Two status lamps at the back of a server bay have to show at the front of a drive tray that has no power of its own. Seen from the tray's front face and its midplane, the lamps shine forward from 138 back, at −1.5 and +3.5, and the light must come out at the front face through two windows, 1.7 × 2.0, at −1.5 and +1.5; between them lies a rail with 2.0 of depth for the light's path, blocked beyond +1.5 by recesses for drive screws, their corners rounded to 1.5, from 37.7 to 43.7 and from 114.3 to 120.3 back. The path must end short of 135, behind guards, and the assembly line places 200,000 a year by hand.

Light can be led the whole way in clear plastic, so this is a passive PC moulding, 134 long.

Each guide is 1.5 × 1.8, which fits the windows with 0.1 all round. Between front and lamps both swing to one side, to −2.5 and −0.2, and so pass the screw recesses with about 0.8 left for the rail's wall, after 0.1 of clearance. Every bend has a radius of 12, eight times the guide's width, to keep most of the light inside.

Three ties, 1.2 wide, join the guides into one piece, so there is one part to place and the lamps can't be swapped over. Some light crosses at the ties; whether it shows needs a test. The front ends are chamfered 0.25 to find their windows. The mould parts on the middle plane and is gated at a tie, which keeps the gate's scar off the end faces. The parting line does cross them, so the mould's halves must meet there without a step or flash.

The part in FreeCAD (millimetres):

```python
"""Light pipe. Two guides from the backplane's lamps to the front, tied into one moulding."""

import math

import FreeCAD as App
import Part
from FreeCAD import Vector

ARM_X = (-5.5, 7.5)
RAIL_X = sum(ARM_X) / 2
PIPE_W, PIPE_T, PIPE_R, PIPE_END, PIPE_LEAD = 1.5, 1.8, 12, 134, 0.25
PIPE_X, PIPE_LANES, LAMP_HALF = 1.5, (-2.5, -0.2), 2.5  # at the front, past the screw notches, at the lamps
PIPE_RUNS = [[(edge * PIPE_X, 0), (edge * PIPE_X, jog), (lane, 39), (lane, 121), *[(RAIL_X + edge * LAMP_HALF, z) for z in (130, PIPE_END)]]
             for edge, jog, lane in zip((-1, 1), (34, 31), PIPE_LANES)]
PIPE_TIES, PIPE_TIE_W = (45, 78, 112), 1.2


def strip(line, width, thickness, radius):
    """A bar of even width about a centre line, whose bends have the given radius."""
    headings = [math.atan2(x1 - x0, y1 - y0) for (x0, y0), (x1, y1) in zip(line, line[1:])]
    left, right, bends = [], [], []
    for (x, y), before, after in zip(line, headings[:1] + headings, headings + headings[-1:]):
        mean, turn = (before + after) / 2, after - before
        for side, corners in ((-1, left), (1, right)):
            reach = side * width / 2 / math.cos(turn / 2)
            corner = Vector(x + reach * math.cos(mean), y - reach * math.sin(mean), 0)
            corners.append(corner)
            if turn:
                bends.append((corner, radius - math.copysign(width / 2, side * turn)))

    outline = Part.makePolygon(left + right[::-1] + left[:1])
    outline.translate(Vector(0, 0, -thickness / 2))
    bar = Part.Face(outline).extrude(Vector(0, 0, thickness))
    for corner, bend_radius in bends:
        bend_edge = min(bar.Edges, key=lambda e: e.CenterOfMass.distanceToPoint(corner))
        bar = bar.makeFillet(bend_radius, [bend_edge])
    return bar


ties = [
    Part.makeBox(PIPE_LANES[1] - PIPE_LANES[0], PIPE_TIE_W, PIPE_T,
                 Vector(PIPE_LANES[0], z - PIPE_TIE_W / 2, -PIPE_T / 2))
    for z in PIPE_TIES
]

pipe = strip(PIPE_RUNS[0], PIPE_W, PIPE_T, PIPE_R)
pipe = pipe.multiFuse([strip(PIPE_RUNS[1], PIPE_W, PIPE_T, PIPE_R)] + ties).removeSplitter()
pipe = pipe.makeChamfer(PIPE_LEAD, [e for e in pipe.Edges if e.CenterOfMass.y < 0.001])

result = pipe
Part.show(result)
```
